Index-finger trigger for a wearable water blaster: it swings 17° and pulls the pump's link forward.

Datum: X forward and Z up from the handle's axis, Y from the trigger's middle. Positions hold 13° into the pull.
- Pivot bar along Y at X 30, Z 56: Ø5 with horizontal flats 3.8 apart, fixed at both ends, between a wall at Y 9.5 and a Ø6.6 shoulder at Y -9.5. Fitting may use up to 40° of extra turn.
- Link: a fork whose cheeks stand at Y ±9.4, with Ø4.6 stubs pointing inward to ±6.7, axis at X 41, Z 75. It comes down from above and can spread a little. It must not climb out under load.
- Finger: pulls back at Z 0, X about 48.
- The handle leaves Y ±15 for the lower part.

A child's hardest squeeze is 50 N, which puts 150 N on the link. Wet, outdoors, 50,000 a year.

The trigger must go onto a bar with closed ends, take a link without tools and stand 50 N. I mould it in one piece of ABS.

- **Pivot:** a 5.3 mm bore with a 4 mm slot. The slot passes the bar only across its flats, with the trigger turned 40° from the given position, 36° past the end of its pull, so it can't come off in use.
- **Link seats:** the head is a box with 2.8 mm sides. A groove in each leads a stub down over a 0.5 mm lip into its bore. The grooves stand 0.7 mm ahead of the bores, so the pull draws each stub back under a hook. 75 N a side on the wall is about 7 MPa.
- **Lower part:** two blades, 21.8 mm apart, let the finger in to a hollow cross bar 56 mm below the pivot. They are about 16 mm deep along the pull, and grooved to keep their walls thin.

Four slides form the keyhole, both seats and the roof's window.

The part in FreeCAD (millimetres):

```python
"""Trigger. A hollow head, open behind and below, with two windows, and two grooved blades between which the index finger reaches the cross bar."""

import math
import FreeCAD as App
import Part
from FreeCAD import Vector

WALL = 1.8
DRAFT = 1
FIT_DRAFT = 0.6  # ribs, bores and running faces
PLAY = 0.3  # on the diameter of a pivot
BARB = 0.5  # how far a snap stands over its edge
FRONT_BAR = (30, 56)
BAR_D = 5
BAR_FLAT = 3.8
TRIGGER_TURN = 40
TRIGGER_TOP = (41, 75)
LINK_PIN = 4.6
TRIGGER_BACK, TRIGGER_HEAD, TRIGGER_WEB = 24.5, 30.5, 45.4  # its rear edge at the pivot and at the top, and the back of its web
HEAD_HALF, HEAD_TOP, BLADE_Y = (6.2, 9.2), 80, (10.9, 14.7)  # inner and outer faces of the trigger's head, its roof, and the faces of its blades
STUB_END = 6.7
SEAT_HOOK, GROOVE_FOOT = 0.7, 1  # the trigger's grooves stand so far ahead of the stubs' bores, and end so far under their axis
ALONG_X = App.Placement(Vector(0, 0, 0), App.Rotation(Vector(1, 1, 1), 120))  # plans in (Y, Z), heights along +X
SIDE = App.Placement(Vector(0, 0, 0), App.Rotation(Vector(1, 0, 0), 90))  # plans in (X, Z), heights along -Y


def turned(points, angle, to=(0, 0)):
    """Corners turned about the origin, then moved."""
    c, s = math.cos(math.radians(angle)), math.sin(math.radians(angle))
    return [(to[0] + x * c - y * s, to[1] + x * s + y * c, *rest) for x, y, *rest in points]


def left_and_right(points):
    """Corners of one half, completed across the second axis."""
    return [*points, *((-x, y, *rest) for x, y, *rest in reversed(points) if x)]


def outline(points, z=0, inset=0):
    """A closed wire at height z from corners (x, y) or (x, y, radius), with all its sides moved inwards by inset."""
    ring = list(points)
    if sum(a[0] * b[1] - a[1] * b[0] for a, b in zip(ring, ring[1:] + ring[:1])) < 0:
        ring.reverse()
    turns = []
    for before, here, after in zip(ring[-1:] + ring[:-1], ring, ring[1:] + ring[:1]):
        p, radius = Vector(*here[:2], z), here[2] if len(here) > 2 else 0
        a, b = Vector(*before[:2], z) - p, Vector(*after[:2], z) - p
        half = a.getAngle(b) / 2
        run = min(radius / math.tan(half), *(v.Length * (0.48 if len(o) > 2 and o[2] else 0.9) for v, o in ((a, before), (b, after))))
        a.normalize()
        b.normalize()
        m, n = Vector(a.y, -a.x, 0), Vector(-b.y, b.x, 0)  # inward normals of the two sides
        if run > 0.01:
            middle = p + (a + b).normalize() * (run * (1 - math.sin(half)) / math.cos(half))
            turns.append([p + a * run + m * inset, middle + (m + n).normalize() * inset, p + b * run + n * inset])
        else:
            turns.append([p + (m + n) * (inset / (1 + m.dot(n)))])
    edges = []
    for a, b in zip(turns, turns[1:] + turns[:1]):
        if len(a) == 3:
            edges.append(Part.Arc(*a).toShape())
        edges.append(Part.LineSegment(a[-1], b[0]).toShape())
    return Part.Wire(edges)


def rect(x0, x1, y0, y1, radius=0):
    return [(x0, y0, radius), (x1, y0, radius), (x1, y1, radius), (x0, y1, radius)]


def stroke(points, width, radius=0):
    """A band of even width along a bent line."""
    line, edges = [Vector(*p, 0) for p in points], ([], [])
    ways = [(b - a).normalize() for a, b in zip(line, line[1:])]
    for p, u, v in zip(line, ways[:1] + ways, ways + ways[-1:]):
        aside = Vector(-(u.y + v.y), u.x + v.x, 0) * (width / 2 / (1 + u.dot(v)))
        bend = u.cross(v).z
        for edge, way in zip(edges, (1, -1)):
            corner = p + aside * way
            edge.append((corner.x, corner.y, max(radius - way * math.copysign(width / 2, bend), 0) if radius and abs(bend) > 1e-9 else 0))
    return edges[0] + edges[1][::-1]


def slab(plan, z0, z1, lean=DRAFT, at=App.Placement()):
    """A plan extruded from z0, where it is true, to z1, with its sides drafted by lean."""
    if lean:
        inset = abs(z1 - z0) * math.tan(math.radians(lean))
        solid = Part.makeLoft([outline(plan, z0), outline(plan, z1, inset)], True, True)
    else:
        solid = Part.Face(outline(plan, z0)).extrude(Vector(0, 0, z1 - z0))
    return solid.transformed(at.toMatrix())


def across(profile, half=200):
    """A side view extruded both ways."""
    return slab(profile, -half, half, 0, at=SIDE)


def cylinder_y(d, y0, y1, centre=(0, 0)):
    """A round bar along Y about (X, Z)."""
    return Part.makeCylinder(d / 2, y1 - y0, Vector(centre[0], y0, centre[1]), Vector(0, 1, 0))


def keyhole(centre, bearing, half):
    """A bore on the pivot bar, with a slot that passes the bar only across its flats."""
    slot = turned(rect(0, 9, -BAR_FLAT / 2 - 0.1, BAR_FLAT / 2 + 0.1), bearing, centre)
    return cylinder_y(BAR_D + PLAY, -half, half, centre).fuse(across(slot, half))


def trigger_bores(out=12):
    """What four slides form in the trigger: the keyhole on the pivot bar, the window in its roof, and in each side the bore for a stub of the link.
    A groove leads down into the front of that bore, over a lip behind which the stub snaps in; the link's pull draws it under the hook at the back."""
    (x, z), r, lip = TRIGGER_TOP, (LINK_PIN + PLAY) / 2, STUB_END + BARB
    groove = [(out, z - GROOVE_FOOT), (lip, z - GROOVE_FOOT), (lip, z + r + 0.6), (STUB_END - 0.1, HEAD_TOP + 0.5), (out, HEAD_TOP + 0.5)]
    seat = cylinder_y(2 * r, HEAD_HALF[0] - 0.5, out, TRIGGER_TOP).fuse(slab(groove, x + SEAT_HOOK - r, x + SEAT_HOOK + r, 0, at=ALONG_X))
    return [keyhole(FRONT_BAR, 180 + TRIGGER_TURN, out), seat, seat.mirror(Vector(0, 0, 0), Vector(0, 1, 0)),
            slab(rect(x - 2.5, x + 3.2, -4.2, 4.2, 0.8), HEAD_TOP - WALL - 0.6, HEAD_TOP + out, -DRAFT)]


def trigger_reliefs():
    """What lies behind the trigger's blades, and the room in its head."""
    edge = [(TRIGGER_HEAD, 68, 4), (TRIGGER_BACK, 60.5, 2), (TRIGGER_BACK, 51, 2), (35.5, 43.5, 5), (45, 31, 6), (44.5, 14, 15), (43.5, -9)]
    room = slab(rect(-HEAD_HALF[0] - 0.3, HEAD_HALF[0] + 0.3, 45, HEAD_TOP - WALL + 0.1, 0.9), 22, 55, FIT_DRAFT, at=ALONG_X)
    return [across([(0, 100), (TRIGGER_HEAD, 100), *edge, (43.5, -30), (0, -30)], 40),
            room.common(across([(20, 82), (TRIGGER_WEB, 82), (TRIGGER_WEB + 0.4, 57.4, 6), (50, 50.8), (20, 48.7)]))]


def front(less):
    """All that lies behind the trigger's front, set back by less."""
    return across([(20, 85), (47.2 - less, 85), (47.6 - less, 58, 6), (61 - less, 36, 6), (62.5 - less, 29, 10), (60 - less, 12),
                   (55.5 - less, -7.7, 4), (20, -8.2)])


(room, head), (inner, outer) = HEAD_HALF, BLADE_Y
trigger = slab(left_and_right([(head + 0.1, HEAD_TOP + 0.1, 0.8), (head + 0.1, 50, 6), (outer + 0.2, 32, 6), (outer + 0.2, -10)]), 22, 64, 0.55, at=ALONG_X)
trigger = trigger.common(front(0))
trigger = trigger.cut(slab(left_and_right([(room - 1, 51.5, 2), (inner - 0.3, 31.4, 3), (inner - 0.3, -11)]), 22, 64, -0.55, at=ALONG_X))
trigger = trigger.fuse(across(rect(42, 47.8, -6, 6, 1.4), inner + 1)).removeSplitter()
for relief in trigger_reliefs():
    trigger = trigger.cut(relief)
trigger = trigger.cut(slab(rect(-outer + 1.3, outer - 1.3, -4.4, 4.4, 0.8), 43, 47.8 - WALL, at=ALONG_X))  # cores the cross bar
for way in (1, -1):
    middle = [(way * (head - 0.7), 46), (way * (inner + outer) / 2, 31.7), (way * (inner + outer) / 2, -3)]
    trigger = trigger.cut(slab(stroke(middle, 1.6, 4), 64, 48, FIT_DRAFT, at=ALONG_X).cut(front(5)))
    trigger = trigger.cut(slab(stroke([(middle[1][0], 30), (middle[1][0], 8)], 1.6), 43, 53, FIT_DRAFT, at=ALONG_X))  # cores the blade from behind
trigger = trigger.cut(slab(rect(-4.2, 4.2, 58.5, 63.5, 0.8), TRIGGER_WEB - 1, 49, -DRAFT, at=ALONG_X))
for bore in trigger_bores():
    trigger = trigger.cut(bore)

result = trigger.removeSplitter()
Part.show(result)
```
